Link a photoresist pump's ports, valves and metering chamber with one block: 1,500 a year, PGMEA resist at 172 kPa, no metal contact. x/y in mm, y up, z 0 underside.
Below: steel, dropping 2.5 at 45° from y 95.5; at 2.5/47.5 45 bore, diaphragm bead 52.7–55.3x1, crown to z 1.55; sensor nose 8.2x4.5 at 31.15/86.5.
Above, z 9.5 (13.5 at y 0–5, x −38 to 30): steel, rising 3.5 at 45° from y 92.5; valve films 19.5x0.3 on 19.2x0.5 lands at 12.5/17 (barrier), −30/52 (vent), 10/79.5 (purge).
Front, y −11, z 6.5, through a window (x −38.5 to 30.5, z −1.5 to 16.8) in the steel sheet at y −2 to 0: ports 8.2x7, collars 9.8x1.5, at x −23 (vent), −4 (inlet), 15 (outlet); M2.5 plate screws at x −32.75, 24.75, 81 N.
Rear, y 113.5, z 5: M10x1 fittings at x −24 (vent), −5 (loop), 14 (purge), 33 (outlet).
M4 bolts at −38.5/29, −41.5/67.5, −13.5/7.5, 22.5/9.5, 45.5/28.5, 45.5/67, −19/93, 25/92.5; 3 mm dowels at −38/10.5, 43/10.5, −38/89, 43/89.

Resist in PGMEA touches every passage and no metal may, so the block is PTFE, milled from solid. The long passages are gun-drilled: the one from the inlet port to the loop fitting runs 99.5 mm at 3 mm, or 33 diameters. It leaves 1.7 over the chamber, which is 1.8 deep.

The barrier valve's duct enters at the chamber's foot and the purge duct leaves at its top, where bubbles gather. The outlet passage sweeps the sensor's face.

An M10 thread doesn't fit in 9.5 mm, so the rear thickens between the two steps and ends in a pad 15 high. The front header is 13 high, which leaves 1.5 above and below the seats of the ports' collars.

Valve recesses 0.75 deep hold a 0.5 land and a 0.3 film, so each rim is nipped by 0.05. PTFE creeps under small threads, so the M2.5 screws go into steel inserts in M5 threads 9.5 deep.

CAD program (build123d, mm):

```python
"""Dispense block."""

import math
from build123d import *

X, Y, Z = Vector(1, 0, 0), Vector(0, 1, 0), Vector(0, 0, 1)
PITCH = {2: 0.4, 2.5: 0.45, 3: 0.5, 4: 0.7, 5: 0.8, 6: 1, 8: 1, 10: 1, 11.11: 1.27, 12: 1.5, 16: 1.5, 30: 1, 32: 1}  # fine from M8 on; 11.11 is 7/16-20 UNF
CLEAR = {2: 2.2, 2.5: 2.9, 3: 3.4, 4: 4.3, 5: 5.3}
DEPTH = {2: 4, 2.5: 7.5, 3: 6, 4: 7.5, 5: 5.5}  # of blind threads
HEAD_X, HEAD_W, HEAD_L = 2.5, 98, 101
LEFT = HEAD_X - HEAD_W / 2
BOTTOM_T = 13
BLOCK_T = 9.5
Z_BOTTOM = 68.5
Z_DISPENSE = Z_BOTTOM + BOTTOM_T
STEP_LOW = (95.5, -2.5)
STEP_MID = (92.5, 3.5)
BOLTS = [(-38.5, 29), (-41.5, 67.5), (-13.5, 7.5), (22.5, 9.5), (45.5, 28.5), (45.5, 67), (-19, 93), (25, 92.5)]
DOWELS = [(HEAD_X + s * 40.5, y) for s in (-1, 1) for y in (10.5, 89)]
DOWEL_HOLE = 3.1
AXIS = (HEAD_X, 47.5)
MEMBRANE = 0.3
PASSAGE = 3
SEAT_HOLE = 2.5
NIP, RIM_PLAY = 0.05, 0.2  # each diaphragm's rim is thicker than the room left for it in the recess that locates it, and is pressed into its block
LAND_H = 0.5
RECESS = LAND_H + MEMBRANE - NIP
ROOF_D = 45.5
ROOF = 1.8
BEAD_W = 1.5
BEAD_H = 1
VALVE_RIM = 19.5
SEAT_OFF = 2.2
DUCT = 2
DUCT_START = 3
SEAT_DEPTH = 3.5
ROLL_RING = (52, 52)
GLAND_W, GLAND_DEPTH = 2, 1.15
ROLL_BEAD = ROLL_RING[1] + GLAND_W - BEAD_W  # the O-ring in the steel below presses on the bead
OUTLET_Y = AXIS[1]
OUTLET_SLANT = 10.5
SENSOR_Y = 86.5
SENSOR_SOCKET = 6.8
DOCK_X, PORT_Z, PORT_PITCH = -4, 88, 19
PORT_XS = [DOCK_X + k * PORT_PITCH for k in (-1, 0, 1)]  # filter vent, inlet, outlet
HEADER_W, HEADER_Y0, HEADER_Y1, HEADER_H = 67, -11, 4.5, BLOCK_T + STEP_MID[1]
HEADER_R = 4
HEADER_ROOT = 0.5
PORT_D = 8.2
PORT_TAIL = 7
PORT_FLANGE = (9.8, 1.5)
PORT_SOCKET, PORT_LEAD, FLANGE_SEAT = (PORT_D + 0.1, PORT_TAIL + 1), 0.4, (PORT_FLANGE[0] + 0.2, PORT_FLANGE[1] + 0.1)
PORT_SCREWS = 57.5
PORT_SCREW_XS = [DOCK_X + s * PORT_SCREWS / 2 for s in (-1, 1)]
INSERT_D = 5
INSERT_THREAD = 9.5
LOW_Z = 86.5
VENT_X, FILTER_X, PURGE_X, OUTLET_X = LOW_XS = [-24 + k * PORT_PITCH for k in range(4)]
BOSS_D = 15
LOW_BOSS = 113.5
SOCKET_L = 17
SOCKET_CORE = 12.5
SOCKET_THREAD = 11
SOCKET_LEAD, SEAL_LEAD = (10.5, 1), 0.6  # the counterbore keeps the first thread from pulling up, the cone leads the O-ring in
VALVES = {"barrier valve": (12.5, 17, -1, 21.5), "vent valve": (-30, 52, -1, 52), "purge valve": (10, 79.5, -1, 81),
          "isolation valve": (-12.5, 76, 1, 72), "inlet valve": (19, 76, 1, 63)}
SEAT_WAYS = dict(zip(VALVES, (-Y, Y, X, X, -X)))  # from each valve's inner hole to its outer one


def at(x, y, z, way=Z):
    """The place of a piece whose own z points along way."""
    return Plane((x, y, z), x_dir=Z.cross(way) * math.copysign(1, way.X) if way.X else X, z_dir=way).location


def across(y):
    """A sketch plane in x and z at y; it extrudes toward -y."""
    return Plane.XZ.offset(-y)


def outline(*corners):
    """A face through corners (u, v) or (u, v, radius)."""
    with BuildSketch(mode=Mode.PRIVATE) as face:
        Polygon(*[c[:2] for c in corners], align=None)
        for u, v, r in (c for c in corners if len(c) == 3):
            fillet(face.vertices().sort_by_distance((u, v))[0], r)
    return face.face() if face.face().normal_at().Z > 0 else -face.face()


def turned(*corners, place=Location(), mode=Mode.ADD):
    """A profile of (radius, z), revolved."""
    revolve(place * (Plane.XZ * outline(*corners)), Axis(place), mode=mode)


def rod(d, z0, z1, place=Location(), mode=Mode.ADD):
    with Locations(place * Pos(0, 0, (z0 + z1) / 2)):
        Cylinder(d / 2, abs(z1 - z0), mode=mode)


def drill(mouth, way, d, depth):
    """A drilled hole with its point."""
    turned((0, 0), (d / 2, 0), (d / 2, depth), (0, depth + 0.3 * d), place=at(*mouth, way), mode=Mode.SUBTRACT)


def tap(mouth, way, d, depth=None, drilled=None):
    """A blind tapped hole, as a rule drilled three pitches deeper."""
    depth = depth or DEPTH[d]
    drill(mouth, way, d - PITCH[d], drilled or depth + 3 * PITCH[d])
    rod(d, 0, depth, at(*mouth, way), Mode.SUBTRACT)


def ring_groove(place, bore, width=GLAND_W, depth=GLAND_DEPTH):
    """A round groove, here for the bead on the diaphragm's rim."""
    r = bore / 2
    turned((r, 0), (r + width, 0), (r + width, depth), (r, depth), place=place, mode=Mode.SUBTRACT)


def layer(t, under=None, over=None):
    """One layer of the head with the steps of its two seams; its underside is z = 0."""
    def seam(z, step):
        y, rise = step or (0, 0)
        return [(0, z), *([(y, z), (y + abs(rise), z + rise)] if step else []), (HEAD_L, z + rise)]
    extrude(Plane.YZ.offset(LEFT) * outline(*seam(0, under), *seam(t, over)[::-1]), HEAD_W)


def stack_holes(t):
    for points, d in ((BOLTS, CLEAR[4]), (DOWELS, DOWEL_HOLE)):
        for x, y in points:
            rod(d, -5, t + 5, Pos(x, y), Mode.SUBTRACT)


def header_plan(play=0):
    """The header from above; its back reaches into a notch of the valve plate."""
    x0, x1, back, r = DOCK_X - HEADER_W / 2 - play, DOCK_X + HEADER_W / 2 + play, HEADER_Y1 + play, HEADER_R + play
    return outline((x0, HEADER_Y0), (x1, HEADER_Y0), (x1, back, r), (x0, back, r))


def fitting_pad(xs, y, z):
    """A pad on a block's rear face with its M10 x 1 sockets; beyond the thread an O-ring seals in a plain bore."""
    bore, core = PORT_SOCKET[0] / 2, (10 - PITCH[10]) / 2
    with BuildSketch(across(y), mode=Mode.PRIVATE) as pad:
        with Locations(((xs[0] + xs[-1]) / 2, z)):
            SlotCenterToCenter(xs[-1] - xs[0], BOSS_D)
    extrude(pad.sketch, y - HEAD_L)
    for place in (at(x, y, z, -Y) for x in xs):
        turned((0, 0), (core, 0), (core, SOCKET_CORE), (bore, SOCKET_CORE + SEAL_LEAD), (bore, SOCKET_L), (0, SOCKET_L), place=place, mode=Mode.SUBTRACT)
        for d, depth in (SOCKET_LEAD, (10, SOCKET_THREAD)):
            rod(d, 0, depth, place, Mode.SUBTRACT)


def seats(valve):
    """A valve's inner and outer hole."""
    middle, way = Vector(*VALVES[valve][:2]), SEAT_WAYS[valve]
    return middle - way * SEAT_OFF, middle + way * SEAT_OFF


def on_outlet(y):
    """A place on the outlet passage, which slants from the floor of its socket to the chamber."""
    return Vector(OUTLET_X - (LOW_BOSS - SOCKET_L - y) * math.tan(math.radians(OUTLET_SLANT)), y)


def passage(x, y, z, depth, goal):
    """Mouth, way, diameter and depth of a passage that is drilled through a socket, from its floor to a goal: from the middle at the rear, 1.5 nearer the underside at the front."""
    floor = Vector(x, y + math.copysign(depth, goal.Y - y))
    way = (goal - floor).normalized()
    return floor - way * depth + Z * z, way, PASSAGE, (goal - floor).length + depth


def dispense_passages():
    """From the ports to vent valve, loop and barrier valve; from the rear fittings to vent valve, purge valve and chamber."""
    z, vent = LOW_Z - Z_DISPENSE, seats("vent valve")
    front = zip(PORT_XS, (vent[0], Vector(FILTER_X, LOW_BOSS), seats("barrier valve")[1]))
    rear = ((VENT_X, vent[1]), (PURGE_X, seats("purge valve")[1]), (OUTLET_X, on_outlet(OUTLET_Y)))
    return [*[passage(x, HEADER_Y0, z, PORT_SOCKET[1], goal) for x, goal in front], *[passage(x, LOW_BOSS, z, SOCKET_L, goal) for x, goal in rear]]


def duct(entry, valve, z):
    """Mouth, way, diameter and depth of a duct that is drilled from a place in a chamber to the foot of a valve's inner hole."""
    run = seats(valve)[0] + Z * z - entry
    return entry - run.normalized() * DUCT_START, run.normalized(), DUCT, run.length + DUCT_START


def toward(valve, axis, r):
    """The place at r from a chamber's axis that is nearest to a valve's inner hole."""
    return Vector(axis) + (seats(valve)[0] - Vector(axis)).normalized() * r


def dispense_ducts():
    """As the pump hangs, the chamber fills at its foot and is purged at its very top."""
    entries = {"barrier valve": toward("barrier valve", AXIS, ROOF_D / 2), "purge valve": Vector(AXIS) + Y * ROOF_D / 2}
    return [duct(entry + Z * ROOF, valve, BLOCK_T - SEAT_DEPTH) for valve, entry in entries.items()]


def valve_recesses(side, z0, z1):
    for x, y, *_ in (valve for valve in VALVES.values() if valve[2] == side):
        rod(VALVE_RIM + RIM_PLAY, z0, z1, Pos(x, y), Mode.SUBTRACT)


t, z, port_z = BLOCK_T, LOW_Z - Z_DISPENSE, PORT_Z - Z_DISPENSE
barrier, vent, purge = seats("barrier valve"), seats("vent valve"), seats("purge valve")
socket = PORT_SOCKET[0] / 2
with BuildPart() as block:
    layer(t, STEP_LOW, STEP_MID)
    extrude(header_plan(), HEADER_H)
    fillet(block.edges().filter_by(Axis.Z).filter_by_position(Axis.Y, 0, 0.1).sort_by(Axis.X)[1:-1], HEADER_ROOT)
    fitting_pad(LOW_XS, LOW_BOSS, z)
    stack_holes(t)
    rod(ROOF_D, 0, ROOF, Pos(*AXIS), Mode.SUBTRACT)
    ring_groove(Pos(*AXIS), ROLL_BEAD, BEAD_W, BEAD_H)
    valve_recesses(-1, t - RECESS, t)
    for x in PORT_XS:
        for d, depth in (PORT_SOCKET, FLANGE_SEAT):
            rod(d, 0, depth, at(x, HEADER_Y0, port_z, Y), Mode.SUBTRACT)
    chamfer(block.edges().filter_by(GeomType.CIRCLE).filter_by(lambda e: abs(2 * e.radius - PORT_SOCKET[0]) < 0.01).group_by(Axis.Y)[0], PORT_LEAD)
    for x in PORT_SCREW_XS:
        tap((x, HEADER_Y0, port_z), Y, INSERT_D, INSERT_THREAD)
    turned((0, 0), (socket + PORT_LEAD, 0), (socket, PORT_LEAD), (socket, SENSOR_SOCKET), (0, SENSOR_SOCKET), place=Pos(on_outlet(SENSOR_Y)), mode=Mode.SUBTRACT)
    for line in dispense_passages() + dispense_ducts():
        drill(*line)
    for hole in (barrier[1], *vent, purge[1]):
        drill(hole + Z * t, -Z, SEAT_HOLE, t - z)
    for hole in (barrier[0], purge[0]):
        drill(hole + Z * t, -Z, SEAT_HOLE, SEAT_DEPTH + DUCT / 2)
    drill(on_outlet(OUTLET_Y), Z, SEAT_HOLE, z)

result = block.part
```
